- Leads a lamp's mains cord round a right angle, from level in the base to upright in the pole.
- Datum: the lower end face of a hollow steel stud, 16 mm outside, with a 12 mm bore. The guide is held in this bore.
- The base's floor is 6.5 mm below the datum, and the cord must pass between floor and guide. Room round the stud's end is 41 mm across.
- Cord: flat, jacketed, 6.5 x 3.7 mm. It slides through by up to 350 mm each time the lamp's height is changed.
- Worst load: a 156 N test pull on the cord, outwards along the floor.
- Needed: 3,000 a year.

A cord that slides over a steel edge would soon lose its jacket, so the guide is a bell mouth in acetal, which is slippery and turns cleanly from rod.

The mouth has a 5 mm radius and opens from the 7.5 mm bore to 17.5 mm at the lower face, so the cord meets a round surface from whichever side it comes. The bore leaves 1 mm over the cord's width. A 0.8 mm chamfer breaks its upper edge.

The body is 12.08 mm across, 0.08 more than the stud's bore, and presses in 10 mm deep. A flange of 20 x 2 mm stops it and covers the stud's end. Under the flange 4.5 mm remains for a 3.7 mm cord. A pull on the cord presses the guide up and sideways into the stud, so the light press fit does not carry it.

The part in CadQuery (millimetres):

```python
"""Cord guide. z = 0 is the flange's lower face, 2 mm below the stud's end; z points up into the stud."""

import cadquery as cq

EDGE = 0.4  # broken edges
STUD_BORE = 12
GUIDE_L, GUIDE_BORE, GUIDE_R, GUIDE_FLANGE_D, GUIDE_FLANGE_T = 12, 7.5, 5, 20, 2  # bell mouth that the cord slides round
PRESS = 0.08  # interference in the stud's bore, on the diameter

guide = (
    cq.Workplane("XY")
    .circle(GUIDE_FLANGE_D / 2)
    .extrude(GUIDE_FLANGE_T)
    .faces(">Z")
    .workplane()
    .circle((STUD_BORE + PRESS) / 2)
    .extrude(GUIDE_L - GUIDE_FLANGE_T)
    .faces(">Z")
    .edges()
    .chamfer(EDGE)
)

bore = (
    cq.Workplane("XZ")
    .moveTo(0, 0)
    .lineTo(0, GUIDE_L)
    .lineTo(GUIDE_BORE / 2, GUIDE_L)
    .lineTo(GUIDE_BORE / 2, GUIDE_R)
    .tangentArcPoint((GUIDE_R, -GUIDE_R))
    .close()
    .revolve(360, (0, 0), (0, 1))
)

guide = guide.cut(bore)
guide = guide.faces(">Z").edges(cq.selectors.RadiusNthSelector(0)).chamfer(2 * EDGE)

result = guide
```
